Please design the cover over the right drive wheel of a robotic lawn mower. It keeps mud and wet grass off the deck.

Measure from the ground under the wheel axle, on the machine's centre line. The tyre is 244 mm across and lies 209 to 267 mm out. The wheel's cap reaches 275 mm out, and the fender must not pass it. Two lugs carry the fender, each with a 3.9 mm thread-forming screw from below that reaches 10 mm above its seat. The seats are 44 mm behind the axle, 188 out and 232 up, and 22 mm ahead, 190 out and 226 up. The carrying handle's lower edge, 234 mm up, passes over the fender's inner edge.

Leave at least 5 mm round the tyre for clinging grass. The piece sees sun, frost, hosing and now and then a hand. We need 60,000 a year.

Sun and frost decide the material: ASA keeps its colour and toughness outdoors. At 60,000 a year it is injection moulded, and everything opens straight up and down, so the tool needs no side core.

The shell is 2.8 mm thick and 195 mm long. It rises to 261 mm over the axle, which leaves about 14 mm between its underside and the tyre. Its outer side stands at 265 mm, inside the wheel's cap. That side would foul the tyre if it hung lower, so it ends 10 mm below the top, about 7 mm above the tread.

Inboard, the shell steps down and runs under the handle's edge. Two 8.4 mm bosses meet the lugs, each with a 3.1 mm pilot hole that stops short of the visible skin. A 1.6 mm rib across each boss ties it to the shell, so a hand's push doesn't bend it.

The part in CadQuery (millimetres):

```python
"""Right fender."""

import math
import cadquery as cq

DRAFT_PLAN = 0.8
BOSS = 8.4
PILOT = 3.1
FENDER = [(-122, 250, 188), (-55, 258, 194), (10, 261, 204), (55, 259, 211), (84, 254, 215)]  # x, top, inner edge of the top
FENDER_Y = 265
FENDER_POSTS = [(-44, 188, 232), (22, 190, 226)]


def tan(degrees):
    return math.tan(math.radians(degrees))


def rect(x0, x1, y0, y1):
    return [(x0, y0), (x1, y0), (x1, y1), (x0, y1)]


def outline(corners, z=0, inset=0):
    """A closed wire through corners (x, y, radius), its sides moved inward by inset."""
    if sum(a[0] * b[1] - b[0] * a[1] for a, b in zip(corners, corners[1:] + corners[:1])) < 0:
        corners = corners[::-1]
    points, bends = [cq.Vector(c[0], c[1], z) for c in corners], []
    for k, p in enumerate(points):
        u, v = (p - points[k - 1]).normalized(), (points[(k + 1) % len(points)] - p).normalized()
        turn = math.atan2(u.cross(v).z, u.dot(v))
        inward = cq.Vector(-u.y - v.y, u.x + v.x, 0).normalized()
        p, r = p + inward * (inset / math.cos(turn / 2)), corners[k][2] if len(corners[k]) > 2 else 0
        r = r and max(r - inset * math.copysign(1, turn), 0.3)
        lead = r * math.tan(abs(turn) / 2)
        bends.append((p - u * lead, p + inward * math.copysign(r / math.cos(turn / 2) - r, turn), p + v * lead, r))
    edges = []
    for k, (a, mid, b, r) in enumerate(bends):
        edges += [cq.Edge.makeThreePointArc(a, mid, b)] if r else []
        edges.append(cq.Edge.makeLine(b, bends[(k + 1) % len(bends)][0]))
    return cq.Wire.assembleEdges(edges)


def taper(corners, z0, z1, draft):
    """The outline raised from z0 to z1, narrowing by the draft."""
    return cq.Solid.makeLoft([outline(corners, z0), outline(corners, z1, (z1 - z0) * tan(draft))], True)


def pin(x, y, z0, z1, d, draft):
    """A round of diameter d at z0 that narrows toward z1; a negative draft widens it."""
    return cq.Solid.makeCone(d / 2, d / 2 - (z1 - z0) * tan(draft), z1 - z0, cq.Vector(x, y, z0), cq.Vector(0, 0, 1))


def boss(x, y, face, root):
    return pin(x, y, face, root, BOSS, -0.8)


def pilot(x, y, face, room):
    """A screw's pilot hole, cored from its boss's face right up to the wall that closes the room."""
    return cq.Workplane(obj=pin(x, y, face, face + 50, PILOT, 0.5)).intersect(room).val()


AHEAD = cq.Location(cq.Plane.named("YZ"))             # y and z; its normal is +x


def fender_body(inset):
    sections = []
    for x, z, y in FENDER:
        corners = [
            (70, 190),
            (FENDER_Y + 3, 190),
            (FENDER_Y, z, 9),
            (y, z + 1, 12),
            (y - 26, 231 if x > 0 else 234, 12),
            (148, 229 if x < -100 else 224, 30),
            (70, 214),
        ]
        sections.append(outline(corners, x, inset).moved(AHEAD))
    return cq.Solid.makeLoft(sections)


def make_left_fender():
    plan = [(-116, 89, 2), (-20, 89, 8), (35, 180, 20), (62, 203, 10), (79, 207, 8), (79, 280), (-114, 280), (-102, 190, 60), (-106, 148, 60)]
    posts = [boss(x, y, z, 280) for x, y, z in FENDER_POSTS]
    ribs = [taper(rect(x - 0.8, x + 0.8, 160, 203), z, 280, draft=-0.5) for x, _, z in FENDER_POSTS]
    room = cq.Workplane(obj=fender_body(2.8)).cut(cq.Workplane().newObject(posts + ribs))
    wheel_side = cq.Solid.makeLoft([outline(rect(235, 300, 180, z - 10), x).moved(AHEAD) for x, z, _ in FENDER])
    pilots = [pilot(x, y, z, fender_body(2.6)) for x, y, z in FENDER_POSTS]
    return (
        cq.Workplane(obj=fender_body(0))
        .intersect(taper(plan, 205, 280, draft=DRAFT_PLAN))
        .cut(room)
        .cut(wheel_side)
        .cut(cq.Workplane().newObject(pilots))
    )


result = make_left_fender().mirror("XZ")
```
